This small coupling joins a removable probe to its motor, 160 a year. Heights count from its lower end, which runs on a PTFE washer.

- Probe shaft, from below: 5 mm, ends at 9, with a flat 2 mm from the axis between 1 and 9.
- Motor hexagon, from above: 6.35 mm across flats, tip at 11.2, full size from 12.6. It may stand 0.1 mm off the axis. It ends at 18, and a 6 mm round shaft goes on from there.
- From 11 upward the coupling turns inside a 14 mm bore, whose floor is at 20.

It passes 0.03 N m, 0.1 at peak, at 25,000 rpm. The user pushes the probe up blind, with the shaft at any angle, and it must engage by itself. It is engaged and released often.

Blind engagement shapes the upper end. I give the socket twelve points, so the shaft never has to turn more than 15° to fit. A countersink in each corner sharpens the teeth between them, and these ramps turn the shaft into line as the probe goes up.

The socket is 6.55 mm across flats, 0.2 more than the hexagon, which takes up the 0.1 mm offset. It is 6.5 mm deep and grips the full hexagon over 3.1 mm below the ramps. A 6.7 mm pilot bore runs below it to 9 mm, room for the broach's chips.

At 12 mm outside it clears the 14 mm bore by 1 mm all round and keeps 2.2 mm of wall at the socket's corners, below the ramps. Its 17 mm length stops 3 short of that bore's floor. I turn it from 420 stainless and harden the socket against wear. The lower 9 mm are reamed to 5 for the shaft, with a cross-tapped M3 hole over its flat.

The model, in build123d:

```python
"""Drive collar."""

import math
from build123d import *

UP = (0, 0, 1)
RIGHT = (1, 0, 0)
ON_BASE = (Align.CENTER, Align.CENTER, Align.MIN)
SHAFT_D = 5
DRIVE_D, DRIVE_L, DRIVE_SEAT = 12, 17, 9
DRIVE_HEX, DRIVE_PILOT, DRIVE_HEX_L = 6.55, 6.7, 6.5  # twelve-point socket; takes a 6.35 hexagon that stands up to 0.1 off its axis
DRIVE_RAMP_R, DRIVE_RAMP = 3.4, 1.3  # a countersink in each of its corners points the teeth, which then turn the shaft into line


def holes(points, way, d, depth):
    """Round holes from these points along a direction."""
    with Locations(*[Plane(origin=p, z_dir=way) for p in points]):
        Cylinder(d / 2, depth, align=ON_BASE, mode=Mode.SUBTRACT)


def hexagon_face(flats, z, turn=0):
    return Face(Wire.make_polygon([Vector(flats / math.sqrt(3), 0, z).rotate(Axis.Z, turn + 60 * k) for k in range(6)]))


def hexagon(flats, low, high, mode=Mode.ADD, turn=0):
    extrude(hexagon_face(flats, low, turn), amount=high - low, dir=UP, mode=mode)


with BuildPart() as collar:
    Cylinder(DRIVE_D / 2, DRIVE_L, align=ON_BASE)
    chamfer(collar.edges().filter_by(GeomType.CIRCLE), 0.4)
    holes([(0, 0, 0)], UP, SHAFT_D, DRIVE_L)
    holes([(0, 0, DRIVE_SEAT)], UP, DRIVE_PILOT, DRIVE_L)
    for turn in (0, 30):
        hexagon(DRIVE_HEX, DRIVE_L - DRIVE_HEX_L, DRIVE_L, Mode.SUBTRACT, turn)
    with Locations((0, 0, DRIVE_L - DRIVE_RAMP)):
        with PolarLocations(DRIVE_RAMP_R, 12):
            Cone(0, 2 * DRIVE_RAMP, 2 * DRIVE_RAMP, align=ON_BASE, mode=Mode.SUBTRACT)
    holes([(0, 0, DRIVE_SEAT / 2)], RIGHT, 3, DRIVE_D)

result = collar.part
```
